Design the moving half of a 50 Hz AC magnet that closes a motor contactor. Heights are from the fixed core's pole faces with the magnet closed.

- Fixed poles, all 22 deep: one 18 wide in the middle, and two 10 wide whose outer sides are 64 apart. Copper shading rings, sunk in the two outer ones, keep up some pull while the main flux passes through zero.
- The middle pole works inside a coil former with an opening of 23.5 × 19.5, whose rim is at 8.
- Peak flux in the middle pole is 1.4 T.
- Stroke 7. The part drives against 43 N when the contacts touch.
- The return spring, 36.5 outside and 32.5 inside, bears on it at 18.
- The plastic carrier backs it at 29 and holds it by a 3 mm cross pin at 23.5, on the centre line, between cheeks 22.4 apart.
- It must let go at once when the current stops, and must not hum.
- 20,000 a year; surroundings up to 130 °C.

Alternating flux would heat a solid block, so I stack stamped 0.5 mm electrical steel to 22 mm and rivet it. The E shape mirrors the fixed poles: an 18 mm centre leg and 10 mm outer legs, 64 mm overall.

Each side carries half the centre leg's flux, which needs 9 mm of width. The outer legs have 10 mm and the yoke 11 mm. The yoke's underside at 18 mm takes the return spring, and the total height of 29 mm meets the carrier.

Two 3.1 mm holes, 24 mm either side of the middle, take the rivets. They leave 7.9 mm of the yoke, so the flux density rises there from 1.15 T to 1.6 T at most. The steel still carries that over so short a length. A third on the centre line takes the carrier's pin. There the flux divides to both sides, so the hole costs little.

The pole faces are ground flat for a quiet seat. The centre leg is ground 0.2 mm lower. The outer poles then stop the stroke, and the remaining air gap keeps leftover magnetism from holding the armature.

The model, in build123d:

```python
"""Armature, drawn upside down: z runs from its back, at 0, to its pole faces, at 29.
Its centre leg is ground short, so that it can't stick."""

from build123d import *

DRAFT = 0.5
CORE_L, STACK, CENTRE_LEG, OUTER_LEG, YOKE = 64, 22, 18, 10, 11
ARMATURE_H = 29
RIVET_Y = 24
RESIDUAL_GAP = 0.2
PIN_HOLE = 3.1
SIDES, MIDDLE = (1, -1), [(0, 0)]


def boss(size, z0, z1, at=MIDDLE, r=0, end_r=0, draft=DRAFT, sides=0, mode=Mode.ADD):
    """A drafted extrusion that narrows from z0 to z1. size: a diameter, (width, height) or (x0, x1, y0, y1).
    r rounds its corners, end_r the edges at z1."""
    with BuildSketch(Plane.XY.offset(z0)) as plan:
        with Locations(*at):
            if sides:
                RegularPolygon(size / 2, sides, major_radius=False)
            elif not isinstance(size, tuple):
                Circle(size / 2)
            elif len(size) == 2:
                Rectangle(*size)
            else:
                with Locations((size[0], size[2])):
                    Rectangle(size[1] - size[0], size[3] - size[2], align=Align.MIN)
        if r:
            fillet(plan.vertices(), r)
    solid = extrude(plan.sketch, abs(z1 - z0), taper=draft, mode=Mode.PRIVATE)
    if end_r:
        solid = Compound([s.fillet(end_r, s.edges().group_by(Axis.Z)[-1]) for s in solid.solids()])
    add(solid if z1 > z0 else solid.mirror(Plane.XY.offset(z0)), mode=mode)


def pocket(size, z0, z1, at=MIDDLE, **how):
    boss(size, z0, z1, at, mode=Mode.SUBTRACT, **how)


def slab(size, z0, z1, at=MIDDLE, **how):
    boss(size, z0, z1, at, draft=0, **how)


def hole(size, z0, z1, at=MIDDLE, **how):
    pocket(size, z0, z1, at, draft=0, **how)


def both_ends(xs, y):
    return [(x, s * y) for x in xs for s in SIDES]


def e_core(height, holes):
    with BuildPart() as p:
        slab((STACK, CORE_L), 0, height)
        window = (CORE_L - CENTRE_LEG) / 2 - OUTER_LEG
        hole((STACK, window), YOKE, height, both_ends([0], (CENTRE_LEG + window) / 2))
        with Locations(*[(0, y, YOKE / 2) for y in holes]):
            Cylinder(PIN_HOLE / 2, STACK, rotation=(0, 90, 0), mode=Mode.SUBTRACT)
    return p.part


stock = 0

with BuildPart() as p:
    add(e_core(ARMATURE_H + stock, (RIVET_Y, 0, -RIVET_Y)))
    if not stock:
        hole((STACK, CENTRE_LEG), ARMATURE_H - RESIDUAL_GAP, ARMATURE_H)

result = p.part
```
